A hand-cranked screw that moves a circuit breaker must lock by itself in three positions, and this pawl does it by dropping into a notched ring on the screw. Seen along the screw, with u from its axis through the notch and v square to that, the ring is 22 mm in diameter and its notch 4.4 mm wide with its floor at u 8.8; the pawl turns on a 5 mm pin at (11.5, 24.5), with 2.2 mm between shoulder and clip, a light spring pulls it toward +u near (20, 33), and a 5 mm rod at (7.6, 14.4) has swells 1.1 mm high that must hold it out between positions. The crank may bring 15 N m against it, and a push on the crank slides a flat of the ring, also at u 8.8, under it, so turning then lifts it out; 2,000 a year.

The pawl must stop 15 N m, yet leave the ring when a rod rises by 1.1 mm. Its flank lies on the rod 10.1 mm from the pivot and its tooth is 24.5 mm away, so the tooth rises 1.1 x 24.5 / 10.1 = 2.7 mm. It sits 2 mm deep in the ring and so comes clear.

The tooth is 4 mm wide in the 4.4 mm notch and ends 0.2 mm above its floor. Its corners are rounded at 0.5 mm, to ride up from the ring's flat.

At 10 mm radius, 15 N m give 1,500 N. The neck beside the tooth, 4.6 x 2 mm, lies 3.6 mm beside that force: 1,500 x 3.6 / 7.05 + 1,500 / 9.2 = 930 MPa. So it is blanked from 2 mm 42CrMo4 and hardened to 50 HRC, and its 5.1 mm eye is ground afterwards. A tail beyond the pivot has a 1.5 mm hole for the spring.

The model, in OpenSCAD:

```openscad
// Lock pawl.

$fn = 96;
eps = 0.01;

function polar(centre, r, angle) = centre + r * [cos(angle), sin(angle)];

LOCK_ANGLE = -45;
LOCK_Y = [0.5, 2.5];
LOCK_RING_D = 22;
LOCK_NOTCH_R = 8.8;
LOCK_TOOTH = 4;
LOCK_PIVOT = [11.5, 24.5];
INDEX_ROD = [7.6, 14.4];
INDEX_D = 5;
LOCK_TAIL = polar(LOCK_PIVOT, 12, -LOCK_ANGLE);

function unit(v) = v / norm(v);
function xy(c) = [c[0], c[1]];

// The arc of radius r that rounds corner p between its neighbours a and b.
function rounded(a, p, b, r) =
    let (
        u = unit(a - p),
        v = unit(b - p),
        angle = acos(u * v),
        centre = p + unit(u + v) * r / sin(angle / 2),
        first = p + u * r / tan(angle / 2) - centre,
        start = atan2(first[1], first[0]),
        sweep = sign(cross(-u, v)) * (180 - angle),
        steps = ceil(abs(sweep) * $fn / 360)
    )
    [for (i = [0 : steps]) polar(centre, r, start + sweep * i / steps)];

// A polygon; a third number rounds that corner.
module outline(corners) {
    n = len(corners);
    polygon([
        for (i = [0 : n - 1])
            let (c = corners[i])
            each len(c) > 2
                ? rounded(xy(corners[(i + n - 1) % n]), xy(c), xy(corners[(i + 1) % n]), c[2])
                : [c]
    ]);
}

module disc(d, centre) {
    translate(centre) circle(d = d);
}

// Rounds [point, radius], each joined to the next by their tangents: a lever, link or slot.
module arm(eyes) {
    for (i = [0 : len(eyes) - 2])
        hull()
            for (eye = [eyes[i], eyes[i + 1]])
                disc(2 * eye[1], eye[0]);
}

tooth = LOCK_NOTCH_R + 0.2;
half = LOCK_TOOTH / 2;
clear = LOCK_RING_D / 2 + 0.3;
back = LOCK_PIVOT[0] + 4.4;
rod = INDEX_ROD[0] + INDEX_D / 2;
t = LOCK_Y[1] - LOCK_Y[0];

// The origin is at the pivot.
translate([-LOCK_PIVOT[0], -LOCK_PIVOT[1], 0])
difference() {
    linear_extrude(t)
        union() {
            arm([[LOCK_PIVOT, 4.6], [LOCK_TAIL, 2.5]]);
            outline([
                [tooth, -half, 0.5],
                [tooth, half, 0.5],
                [clear, half, 0.5],
                [clear, 4.5, 2],
                [rod, 9, 4],
                [rod, LOCK_PIVOT[1]],
                [back, LOCK_PIVOT[1]],
                [back, -half, 3]
            ]);
        }
    translate([0, 0, -eps])
        linear_extrude(t + 2 * eps) {
            disc(5.1, LOCK_PIVOT);
            disc(1.5, LOCK_TAIL);
        }
}
```
